- First reduction in a small greased gearmotor: one turn of the worm moves the wheel by one of 35 teeth.
- Datum: the lower end of the pinion that carries the wheel, z 0, on its axis.
- Pinion: sintered steel, 12 teeth, module 0.8, profile shift +0.3, 20°. It runs through the wheel and must turn with it.
- Worm: steel, right hand, module 0.6, pitch diameter 7.2 mm, lead angle 4.8°. Its axis is at z 2.5, 14.14 mm from the wheel's.
- Room: a post ends at z -0.2; another gear turns above z 6, and its pinion leaves a radius of 11.7 mm.
- Duty: worm at 9,000 rpm; wheel torque 0.39 N m at peak.
- 120,000 a year.

The worm's flanks slide at π x 7.2 mm x 150 a second = 3.4 m/s, so the wheel is wrought phosphor bronze, which runs well on steel. It is turned from bar, broached and then hobbed.

At 0.39 N m the teeth carry 0.39 / 0.0105 = 37 N. On a face 5 mm wide that bends them with about 30 MPa, so the width is set by room and wear more than by strength. It also centres the wheel on the worm's axis.

The teeth are plain helical ones at the worm's lead angle, not throated, so a small error in height does no harm.

The bore is the pinion's own tooth form with 0.04 mm of play, filled with retaining compound. The pinion's teeth thus carry the torque, with no key or flange, and 3.9 mm of bronze remains between them and the wheel's roots. Hobbing on that same spline keeps the teeth true to the pinion.

The model, in build123d:

```python
"""Worm wheel. Wrought bronze. It sits on its pinion's teeth, flush with their lower end.

Heights here are those of the whole product: the pinion's lower end, z 0 in the brief, lies at z 36.
"""

import math
from build123d import *

THIN = 2  # inner housings
FOAM_SQUEEZED = 1.4
Z_COVER = 26  # underside of the chamber cover
Z_COVER_TOP = Z_COVER + THIN
Z_UNITS = Z_COVER_TOP + FOAM_SQUEEZED  # gear cases and fan housing stand here
SPUR_M = 0.8
PINION_Z = 12
SHIFT = 0.3
BACKLASH = 0.16
WORM_M, WORM_Q, WHEEL_Z = 0.6, 12, 35
WORM_ANGLE = math.degrees(math.asin(1 / WORM_Q))  # under 5 degrees, so that it locks itself at rest
WORM_LEAD = math.pi * WORM_M / math.cos(math.radians(WORM_ANGLE))
PRESSURE_ANGLE = 20
WHEEL_R = WORM_LEAD * WHEEL_Z / (2 * math.pi)
Z_CASE_FLOOR = Z_UNITS + THIN
Z_WORM = Z_CASE_FLOOR + 7.1
WHEEL_W = 5
Z_WHEEL = Z_WORM - WHEEL_W / 2
SPLINE_PLAY = 0.04  # of the worm wheel round its pinion's teeth, for the retaining compound


def gear_plan(module, teeth, shift=0.0, helix=0.0):
    """Involute teeth, the first one on +X."""
    slant, involute = math.cos(math.radians(helix)), lambda a: math.tan(a) - a
    normal = math.radians(PRESSURE_ANGLE)
    pitch, angle = module * teeth / 2 / slant, math.atan(math.tan(normal) / slant)
    base, tip, root = pitch * math.cos(angle), pitch + module * (1 + shift), pitch - module * (1.25 - shift)
    half = (math.pi / 2 + 2 * shift * math.tan(normal)) / teeth - BACKLASH / (4 * pitch)
    start = max(base, root)
    side = [(r, half + involute(angle) - involute(math.acos(base / r))) for r in (start, start + 0.4 * (tip - start), tip)]
    edges, step = [], 2 * math.pi / teeth
    for k in range(teeth):
        at = lambda r, a: Vector(r * math.cos(k * step + a), r * math.sin(k * step + a))
        foot = side[0][1]
        edges += [Edge.make_three_point_arc(*(at(r, s * a) for r, a in side)) for s in (-1, 1)]
        edges += [Edge.make_three_point_arc(at(tip, -side[2][1]), at(tip, 0), at(tip, side[2][1])), Edge.make_three_point_arc(at(root, foot), at(root, step / 2), at(root, step - foot))]
        if start > root:
            edges += [Edge.make_line(at(root, s * foot), at(start, s * foot)) for s in (-1, 1)]
    face = Face(Wire(edges))
    return face if face.normal_at().Z > 0 else -face


def spline_plan():
    """The worm wheel's bore: its pinion's teeth, with play."""
    return Face(gear_plan(SPUR_M, PINION_Z, SHIFT).outer_wire().offset_2d(SPLINE_PLAY, Kind.INTERSECTION))


twist = math.degrees(WHEEL_W / WORM_Q / WHEEL_R)
teeth = gear_plan(WORM_M, WHEEL_Z, helix=WORM_ANGLE).moved(Pos(0, 0, Z_WHEEL) * Rot(0, 0, -twist / 2))
with BuildPart() as wheel:
    add(Solid.extrude_linear_with_rotation(teeth, (0, 0, Z_WHEEL), (0, 0, WHEEL_W), twist))
    with BuildSketch(Plane.XY.offset(Z_WHEEL)):
        add(spline_plan())
    extrude(amount=WHEEL_W, mode=Mode.SUBTRACT)

result = wheel.part
```
